The cables of a drone's camera gimbal run in an open channel down the back of its arm. They need a lid that comes off for service.

Sizes run down the arm's back from its upper corner:

- The back is 21 mm wide and flat from 4.7 mm, where the corner's rounding ends.
- At 68.9 mm it bends by 35 degrees to vertical, over an outside radius of 10 mm.
- A round cover, 42 mm across, sits on the vertical part; its centre is 36.6 mm below the bend's corner.
- Cable opening: 7 mm wide, from 4.9 to 11 mm. Channel: 5 mm wide from there down to the round cover.
- Tapped M1.6 holes 7.2 mm each side of the middle, at 16 and 58 mm.
- No gap over the cables may pass a 1 mm wire. Nothing should catch on twigs.

No load acts here, so the lid only has to close the channel and lie flat. A strip of 1 mm 5052 does that. It is just thick enough to sink the 0.7 mm heads of M1.6 countersunk screws, so no head stands up to catch. The strip's own edges do stand 1 mm above the arm, and square ones would catch: the outer ones are rounded by 0.4 mm, so that twigs slide over them. That leaves 0.2 mm of flat beside the countersinks.

The strip is cut flat, about 79 mm long, and rolled to a 10 mm inside radius so that it follows the foot of the arm. It is countersunk after forming.

It starts at 5 mm, just past the rounded corner, where it can lie flat and still cover all but 0.1 mm of the cable opening. It ends 21.3 mm above the round cover's centre, 0.3 mm from its edge. That gap grows to only about 0.45 mm at the channel's sides.

At 18.6 mm wide it leaves 1.2 mm of arm showing on each side, so small errors in width or position do not overhang the edge.

The part in build123d (millimetres):

```python
"""Arm cover. z is up, from the height of the round cover's centre; y runs aft.

The upper corner of the arm's back lies at y = 36.5, z = 93, and the back's vertical part at y = 76.
"""

import math
from collections import namedtuple
from build123d import *

ARM_ANGLE = 35
ARM_TOP = 93
KNEE_Y = 36.5
ARM_BACK = 76
FOOT_R = 10
ROLL_D = 42
ARM_COVER_W, ARM_COVER_FROM, ARM_SCREW_X, ARM_SCREWS_AT = 18.6, 5, 7.2, (16, 58)
COVER_T, COVER_PLAY = 1, 0.15
ARM_COVER_EDGE_R = 0.4  # on the outer edges, so that twigs slide over them
X = Vector(1, 0, 0)
THREAD_PITCH = {1.6: 0.35, 2: 0.4, 3: 0.5}
CLEARANCE = {1.6: 1.8, 2: 2.3}
HEAD_D = {1.6: 3, 2: 4.5}  # countersunk heads
DRILL_POINT = 0.3  # length of a 118 degree point, in diameters
Holes = namedtuple("Holes", "at out d depth kind sink blind")


def cleared(at, out, screw, depth, sunk=False):
    return Holes([Vector(p) for p in at], Vector(out), CLEARANCE[screw], depth, "drill", HEAD_D[screw] if sunk else 0, False)


def pilot(holes):
    """Diameter and depth of the drill that goes ahead of a tap or reamer."""
    if holes.kind == "tap":
        return holes.d - THREAD_PITCH[holes.d], holes.depth + 2 * THREAD_PITCH[holes.d]
    return (round(holes.d - 0.2, 1), holes.depth + 0.6 * holes.blind) if holes.kind == "ream" else (holes.d, holes.depth)


def turned(*profile):
    """A solid of revolution about z, from (diameter, height) corners."""
    with BuildPart() as part:
        with BuildSketch(Plane.XZ):
            Polygon(*[(d / 2, z) for d, z in dict.fromkeys(profile)], align=None)
        revolve(axis=Axis.Z)
    return part.part


def drill(*groups):
    """Cuts groups of holes into the part that is being built."""
    for holes in groups:
        core, deep = pilot(holes)
        mouth = [(holes.sink, 0), (holes.d, (holes.d - holes.sink) / 2)] if holes.sink else [(holes.d, 0)]
        foot = [(core, -holes.depth), (core, -deep), (0, -deep - DRILL_POINT * core)] if holes.blind else [(0, -holes.depth)]
        cutter = turned((0, 0), *mouth, (holes.d, -holes.depth), *foot)
        with Locations(*[Plane(p, z_dir=holes.out) for p in holes.at]):
            add(cutter, mode=Mode.SUBTRACT)


def polar(r, angle):
    return r * math.cos(math.radians(angle)), r * math.sin(math.radians(angle))


def tan(angle):
    return math.tan(math.radians(angle))


def near(shape, *points):
    return [shape.vertices().sort_by_distance(Vector(p))[0] for p in points]


ARM_DOWN = Vector(0, *polar(1, ARM_ANGLE - 90))
ARM_FACE = Plane((0, KNEE_Y, ARM_TOP), x_dir=X, z_dir=X.cross(ARM_DOWN))  # the arm's back; its y runs down the arm
FOOT_Z = ARM_TOP - (ARM_BACK - KNEE_Y) / tan(ARM_ANGLE)
ARM_COVER_END = ROLL_D / 2 + 2 * COVER_PLAY
ARM_SCREWS = [ARM_FACE.from_local_coords((x, y, 0)) for y in ARM_SCREWS_AT for x in (-ARM_SCREW_X, ARM_SCREW_X)]
ARM_COVER_HOLES = cleared([p + ARM_FACE.z_dir * COVER_T for p in ARM_SCREWS], ARM_FACE.z_dir, 1.6, COVER_T, sunk=True)

top = ARM_FACE.from_local_coords((0, ARM_COVER_FROM, 0))
over = ARM_FACE.from_local_coords((0, ARM_COVER_FROM, COVER_T))
corner = (ARM_BACK + COVER_T, FOOT_Z + COVER_T * tan(ARM_ANGLE / 2))
with BuildPart() as cover:
    with BuildSketch(Plane.YZ) as side:
        Polygon((top.Y, top.Z), (ARM_BACK, FOOT_Z), (ARM_BACK, ARM_COVER_END), (corner[0], ARM_COVER_END), corner, (over.Y, over.Z), align=None)
        fillet(near(side, (ARM_BACK, FOOT_Z)), FOOT_R)
        fillet(near(side, corner), FOOT_R + COVER_T)
    extrude(amount=ARM_COVER_W / 2, both=True)
    ends = [(0, over.Y, over.Z), (0, corner[0], ARM_COVER_END)]
    sides = [(x, corner[0], ARM_COVER_END + 1) for x in (-ARM_COVER_W / 2, ARM_COVER_W / 2)]  # the rounding runs on round the bend
    fillet([cover.edges().sort_by_distance(Vector(p))[0] for p in ends + sides], ARM_COVER_EDGE_R)
    drill(ARM_COVER_HOLES)

result = cover.part
```
